A small diaphragm pump for a pipette controller needs a frame that joins its motor to its diaphragm, 30,000 a year. Let y run along the shaft and z from the shaft's axis to the diaphragm's centre: the motor's face is at y 5.8, with a 4.8 mm boss and two M1.6 threads 10.4 mm apart, and its body reaches z 6; a rubber diaphragm, 17 mm across and 0.8 mm thick with 14.4 mm free to move, lies with its underside at z 9.85; and a 21 x 19 mm chamber plate lands at z 10.5, with four 1.6 mm tapping screws on a 16 x 13 mm pattern that reach down to z 6.6. At 6,000 rpm a rod on the shaft, centred at y 0, works the diaphragm through 1.5 mm with up to 3 N.

The frame is an L: a plate under the diaphragm and a bracket for the motor. They are moulded in one piece, so no joint between them can shift. Glass-filled PBT is stiff and keeps its size.

The plate starts at z 6.2, 0.2 mm above the motor's body, and is 4.3 mm thick. The screws go 3.9 mm into 1.35 mm holes.

A seat 17.3 mm across and 0.65 mm deep takes the 0.8 mm diaphragm. When the chamber plate lands on the frame, the rim is squeezed by 0.15 mm, about a fifth, however hard the screws are driven.

The 2 mm bracket has a 4.9 mm hole to centre the motor's boss and two 1.8 mm screw holes. The rod's 3 N acts 4.8 mm from its middle, or 14 N mm. Across the three holes 7.2 mm of width remains, which sees 3 MPa. The side opposite the motor is open for fitting its screws.

CAD program (build123d, mm):

```python
"""Pump frame."""

from build123d import *

DRAFT = 0.6
PUMP_SIZE = (21, 19)
PUMP_SCREWS = (16, 13)
FRAME_Z = 6.2
CHAMBER_Z = 10.5
DIAPHRAGM_D = 17
FREE_D = 14.4
ROD_TOP = 9.85
MOTOR_Y = 5.8
MOTOR_HOLES = 10.4
BRACKET_T = 2


def pump_plate(z0, z1, hole):
    with BuildPart() as plate:
        with BuildSketch(Plane.XY.offset(z0)):
            RectangleRounded(*PUMP_SIZE, 2.5)
        extrude(amount=z1 - z0, taper=DRAFT)
        with GridLocations(*PUMP_SCREWS, 2, 2):
            Hole(hole / 2, 20)
    return plate.part


with BuildPart() as frame:
    with BuildSketch(Plane.XZ.offset(-MOTOR_Y)):
        Polygon((-9, FRAME_Z), (-7.5, -2), (-3.5, -5), (3.5, -5), (7.5, -2), (9, FRAME_Z), align=None)
        Circle(2.45, mode=Mode.SUBTRACT)
        with GridLocations(MOTOR_HOLES, 0, 2, 1):
            Circle(0.9, mode=Mode.SUBTRACT)
    extrude(amount=2 * BRACKET_T)
    split(bisect_by=Plane(Pos(0, MOTOR_Y - BRACKET_T) * Rot(DRAFT - 90, 0, 0)))
    add(pump_plate(FRAME_Z, CHAMBER_Z, 1.35))
    with Locations((0, 0, CHAMBER_Z)):
        CounterBoreHole(FREE_D / 2, DIAPHRAGM_D / 2 + 0.15, CHAMBER_Z - ROD_TOP, CHAMBER_Z - FRAME_Z)

result = frame.part
```
